This cover encloses a hoist's handwheel and turns a full circle round the shaft, so that the chain can be pulled from any side. Distances in mm along the shaft, from the fixed shoulder behind the cover.

It is carried by a plastic ring, 156.7 outside, from 0.2 to 15.8. M5 screws go in radially at 8: one at the top, one at the bottom, and one 42 degrees to either side of the bottom. The lower three also hold a chain guide that lies against the cover at a radius of 80.

Inside turns the wheel, 144 across, from 23.8 to 55.8. Its chain, with links 18 wide, leaves straight down at 58.5 on either side of the axis, in the plane at 39.8.

In front, at 67, sits a cap, 86 across, with three M4 screws at a radius of 34.5. With the cap off, a nut 38 across must be reachable; the shaft ends at 68.3. Pull: up to 510 N, where the overload clutch slips. Knocks and dust; 4,000 a year.

A round cup suits a part that turns, and it can be drawn in one stroke from a round blank. I use 1.5 mm DC01. Outside it measures 160 mm, where the chain guide bears; inside 157, which slips over the ring with 0.3 mm to spare. The wheel keeps 6.5 mm all round.

The rim starts 1.5 mm from the fixed shoulder, so it never rubs. The corner has an inner radius of 4 mm, which the draw needs, and the front slopes gently up to a flat for the cap.

A central hole of 54 mm gives access to the 38 mm nut and lets the shaft's end through. Three 5.4 mm holes take clinch nuts, as the sheet is too thin for M4 threads.

Two windows, 45 x 27 mm, sit about 41 degrees below the sides, where the falling chain crosses the wall. They leave 4.5 mm on either side of the links. Cams pierce them and the screw holes after trimming. Powder coat protects the sheet.

The part in build123d (millimetres):

```python
"""Handwheel cover.

y is up and z runs along the shaft toward the cap. The fixed shoulder behind the cover lies at z = 38.
"""

from build123d import *

NEEDLE_W = 12
NEEDLE_Z = 23
FLANGE_T = 6
LINING_T = 3
RATCHET_T = 4.8
DISC_Z = NEEDLE_Z + NEEDLE_W + 1
RATCHET_Z = DISC_Z + FLANGE_T + LINING_T
HUB_Z = RATCHET_Z + RATCHET_T + LINING_T
WHEEL_Z = HUB_Z + FLANGE_T + LINING_T
WHEEL_W = 32
HAND_Z = WHEEL_Z + WHEEL_W / 2
COVER_D, COVER_T, COVER_R, COVER_BACK, COVER_EDGE, COVER_FRONT, COVER_FLAT, COVER_HOLE = 160, 1.5, 4, 39.5, 102, 105, 92, 54
CLINCH_HOLE = 5.4
CAP_SCREWS = PolarLocations(34.5, 3, start_angle=90).locations
MOUTH_R = 6
WINDOW_L, WINDOW_W, WINDOW_SHIFT = 45, 27, 6  # where the chain leaves; shifted up along the wall from 45 degrees below the sides
RING_SCREW, RING_SCREW_Z, GUIDE_SCREWS, TOP_SCREW = 5, 46, (-42, 0, 42), 180  # degrees from the bottom
RING_SCREWS = (*GUIDE_SCREWS, TOP_SCREW)


def wheel_cover_form(inset):
    """The cover as a solid plug: its outside, or inset, its inside."""
    right = [(COVER_D / 2, 0), (COVER_D / 2, COVER_EDGE), (COVER_FLAT / 2, COVER_FRONT)]
    with BuildPart() as form:
        with BuildSketch(Plane.XZ) as half:
            Polygon(*right, *[(-x, z) for x, z in reversed(right)], align=None)
            fillet(half.vertices().group_by(Axis.Y)[1], COVER_R + COVER_T)
            fillet(half.vertices().group_by(Axis.Y)[-1], 30)
            if inset:
                offset(amount=-inset)
            split(bisect_by=Plane.YZ)
        revolve(axis=Axis.Z)
    return form.part


def round_cover(angles, radius):
    """Places of the screws round the turning cover, with z outward."""
    return [Rot(0, 0, angle) * Pos(0, -radius, RING_SCREW_Z) * Rot(90, 0, 0) for angle in angles]


with BuildPart() as cover:
    add(wheel_cover_form(0))
    add(wheel_cover_form(COVER_T), mode=Mode.SUBTRACT)
    split(bisect_by=Plane.XY.offset(COVER_BACK))
    Hole(COVER_HOLE / 2)
    with Locations(CAP_SCREWS):
        Hole(CLINCH_HOLE / 2)
    with BuildSketch(Plane.YZ.rotated((0, 0, -45))), Locations((WINDOW_SHIFT, HAND_Z)):
        RectangleRounded(WINDOW_L, WINDOW_W, MOUTH_R)
    window = extrude(amount=COVER_D, mode=Mode.SUBTRACT)
    mirror(window, Plane.YZ, mode=Mode.SUBTRACT)
    with Locations(round_cover(RING_SCREWS, COVER_D / 2)):
        Hole(RING_SCREW / 2 + 0.25, 10)

result = cover.part
```
